On a dosing instrument a motor-driven slider must push and pull a syringe's plunger without play, yet release it by hand when the syringe is changed. The plunger's button, 9 mm across, lies on a seat in the slider; straight above it an 8 mm reamed bore leads to the slider's top, 13.5 mm above the button. At 9.5 mm above the button an M3 screw enters the bore from the left and ends 3.2 mm from its axis, and a nylon-tipped thumb screw presses from the right. Design the piece that holds the button down against 10 N, 25 N at most, with a 2 mm cross pin for the fingers to lift it by; 40 a year.

A plunger sliding in the bore can follow buttons of different thickness, so it leaves no play. Its stem is 7.95 mm in the 8 mm bore. The nose narrows to 4 mm and presses the button near its middle.

The thumb screw locks it. With a friction of 0.15 at the tip and at the opposite wall, about 85 N of clamping holds the 25 N peak, which fingers can give.

On the left a flat, 3 mm from the axis and 8.5 mm long, passes the M3 screw's end. It keeps the piece from turning and falling out, lets it rise 4 mm to free the button, and lets it sink 1.5 mm for thinner ones.

The head starts 15 mm above the nose, 1.5 mm clear of the slider, so the nose always bears first. It is 11.5 mm wide and has a 2.05 mm cross hole for the lifting pin.

It is turned from 6061-T6, with the flat and hole milled after, and anodised.

The model, in build123d:

```python
"""Plunger catch."""

from collections import namedtuple
from build123d import *

LOW = (Align.CENTER, Align.CENTER, Align.MIN)
HIGH = (Align.CENTER, Align.CENTER, Align.MAX)
RIGHT = (1, 0, 0)
LEAD_IN = 0.3
EDGE = 0.5
BUTTON_Z = 9.5
BUTTON_T = 3.5
CATCH_D = 7.95
CATCH_NOSE = (4, 2)
CATCH_STEM = 13
CATCH_HEAD = (11.5, 11.5)
CATCH_FLAT, CATCH_BAR_Z = (3, 17, 25.5), 33.5  # the flat's distance from the axis, its foot and its top, then the cross hole; these heights, like BUTTON_Z, count from 13 below the nose's end, which is the part's z = 0
PIN_D = 2
Bore = namedtuple("Bore", "kind at into d depth through pilot pitch head far eased", defaults=(False, None, None, None, False, False))


def drilled(at, into, d, depth, through=False, head=None, eased=False):
    """A plain hole; head is a counterbore's diameter and depth, and eased gives it a lead-in."""
    return Bore("drill", at, into, d, depth, through, head=head, eased=eased)


def core_of(bore):
    """The drill that goes before a tap or a reamer."""
    return round((bore.d - (bore.pitch if bore.kind == "tap" else 0.2 if bore.d > 4 else 0.1)) * 20 + 0.01) / 20


def cut(bores):
    """Takes holes out of the part that is being built."""
    for b in bores:
        with Locations(Plane(b.at, z_dir=b.into)):
            Cylinder(b.d / 2, b.depth, align=LOW, mode=Mode.SUBTRACT)
            if b.pilot and b.pilot > b.depth:
                Cylinder(core_of(b) / 2, b.pilot, align=LOW, mode=Mode.SUBTRACT)
            if b.head:
                Cylinder(b.head[0] / 2, b.head[1], align=LOW, mode=Mode.SUBTRACT)
            if b.eased:
                Cone(b.d / 2 + LEAD_IN, b.d / 2, LEAD_IN, align=LOW, mode=Mode.SUBTRACT)
            if b.far:
                with Locations((0, 0, b.depth)):
                    Cone(b.d / 2, b.d / 2 + LEAD_IN, LEAD_IN, align=HIGH, mode=Mode.SUBTRACT)


def slab(x0, x1, y0, y1, z0, z1, mode=Mode.ADD):
    """A block between these faces, in the part that is being built."""
    with Locations((x0, y0, z0)):
        Box(x1 - x0, y1 - y0, z1 - z0, align=Align.MIN, mode=mode)


def turned(profile):
    """A sketch for revolving about Z, from (radius, z) corners."""
    with BuildSketch(Plane.XZ) as section:
        Polygon(*profile, align=None)
    return section.sketch


CATCH_Z = BUTTON_Z + BUTTON_T
CATCH_NECK = CATCH_NOSE[1] + CATCH_STEM
CATCH_PROFILE = [(0, 0), (CATCH_NOSE[0] / 2, 0), (CATCH_D / 2, CATCH_NOSE[1]), (CATCH_D / 2, CATCH_NECK), (CATCH_HEAD[0] / 2, CATCH_NECK),
                 (CATCH_HEAD[0] / 2, CATCH_NECK + CATCH_HEAD[1] - EDGE), (CATCH_HEAD[0] / 2 - EDGE, CATCH_NECK + CATCH_HEAD[1]), (0, CATCH_NECK + CATCH_HEAD[1])]
CATCH_HOLES = [drilled((-CATCH_HEAD[0] / 2, 0, CATCH_BAR_Z - CATCH_Z), RIGHT, PIN_D + 0.05, CATCH_HEAD[0], True)]

with BuildPart() as part:
    revolve(turned(CATCH_PROFILE), Axis.Z)
    slab(-CATCH_D, -CATCH_FLAT[0], -CATCH_D, CATCH_D, CATCH_FLAT[1] - CATCH_Z, CATCH_FLAT[2] - CATCH_Z, Mode.SUBTRACT)
    cut(CATCH_HOLES)

result = part.part
```
